Design the rotor that turns anticlockwise, seen from above, on a toy drone of about 60 g with four rotors. Heights count from the motor's top face.

- It sits on a plain 1 mm steel shaft that stands out 5 mm. A fixed cap round the shaft reaches 1.3 mm.
- Four rotors together must hold the craft up at about 29,500 rpm. Top speed is 36,700 rpm.
- The motor gives 1.6 mN m at most.
- The guard's ribs are at least 26.8 mm from the shaft and bend inward in a bump. The next shaft is 64 mm away.
- The craft's body comes within 21 mm of the shaft but stays below 0.7 mm.
- It must hold in flight, yet pull off by hand as a spare.
- It will hit things, indoors and in dry air.
- 400,000 a year.

Blades that hit things should bend and not shatter, which points to PP. At this number it is moulded along its axis.

The diameter is 44 mm, which leaves at least 4.8 mm to the guard. There are two blades of 28 mm pitch, at most 7.2 mm wide and limited to 30° near the hub. Measured along the axis, they are 0.9 mm thick in the middle and 0.5 mm at the edges.

At top speed a blade of about 0.07 g, centred 12 mm out, pulls with 0.00007 × 0.012 × 3,843² = 12 N. The root's 1.7 mm² carries that at about 7 N/mm², well below PP's yield.

The hub starts 1.6 mm above the motor, 0.3 mm above the cap's highest point, and takes 3.4 mm of shaft. Its bore has three flats set for 0.92 mm. The 1 mm shaft crushes them, which gives a grip that needs no tight tolerance and can be pulled off. Thrust at 29,500 rpm has to be tested.

The model, in build123d:

```python
"""Propeller CCW. Its z = 0 is the hub's foot, 1.6 mm above the motor's top face.

MOTOR_TOP and HUB_Z count from a level 7.3 mm below that face.
"""

import math
from build123d import *

LOW = (Align.CENTER, Align.CENTER, Align.MIN)
HIGH = (Align.CENTER, Align.CENTER, Align.MAX)
MOTOR_TOP = 7.3
SHAFT_D = 1
SHAFT_OUT = 5
PROP_D = 44
PROP_PITCH, BLADE_STEEPEST = 28, 30
BLADE = [(0.8, 2.4), (3.5, 3.6), (6.5, 5.6), (10, 7), (14, 7.2), (17.5, 6.4), (20, 5), (21.5, 3), (PROP_D / 2, 1.4)]  # radius, chord
BLADE_T, BLADE_EDGE, BLADE_Z = 0.9, 0.5, 2.4  # its flat underside crosses the axis BLADE_Z above the hub's foot
HUB_Z, HUB_D, HUB_H, SPINNER_D, SPINNER_H = 8.9, 3.8, 4.1, 3.3, 1.4
HUB_BORE, HUB_GRIP = SHAFT_D + 0.04, SHAFT_D - 0.08  # three flats in the bore are crushed by the 1 mm shaft
HUB_DEPTH = MOTOR_TOP + SHAFT_OUT - HUB_Z
DIMPLE_D, DIMPLE_H = 1.4, 1


def blade_angle(radius):
    return min(math.atan(PROP_PITCH / (2 * math.pi * radius)), math.radians(BLADE_STEEPEST))


with BuildPart() as blade:
    for radius, chord in BLADE:
        y, rise = chord / 2 * math.cos(blade_angle(radius)), chord / 2 * math.sin(blade_angle(radius))
        crown = BLADE_EDGE + (BLADE_T - BLADE_EDGE) * min(chord / 4, 1)
        with BuildSketch(Plane((radius, 0, BLADE_Z), x_dir=(0, 1, 0), z_dir=(1, 0, 0))):
            with BuildLine():
                Polyline((-y, BLADE_EDGE - rise), (-y, -rise), (y, rise), (y, BLADE_EDGE + rise))
                ThreePointArc((y, BLADE_EDGE + rise), (0, crown), (-y, BLADE_EDGE - rise))
            make_face()
    loft()
with BuildPart() as prop:
    Cylinder(HUB_D / 2, HUB_H, align=LOW)
    with Locations((0, 0, HUB_H)):
        Cone(SPINNER_D / 2 + 0.05, SPINNER_D / 2, SPINNER_H, align=LOW)
    fillet(prop.edges().group_by(Axis.Z)[-1], 0.3)
    with PolarLocations(0, 2):
        add(blade.part)
    with Locations((0, 0, HUB_H + SPINNER_H)):
        Cone(DIMPLE_D / 2 - 0.1, DIMPLE_D / 2, DIMPLE_H, align=HIGH, mode=Mode.SUBTRACT)
    with BuildSketch():
        Circle(HUB_BORE / 2)
        RegularPolygon(HUB_GRIP / 2, 3, major_radius=False, mode=Mode.INTERSECT)
    extrude(amount=HUB_DEPTH, mode=Mode.SUBTRACT)
    Cone(HUB_BORE / 2 + 0.25, HUB_GRIP / 2 - 0.05, 0.35, align=LOW, mode=Mode.SUBTRACT)

result = prop.part
```
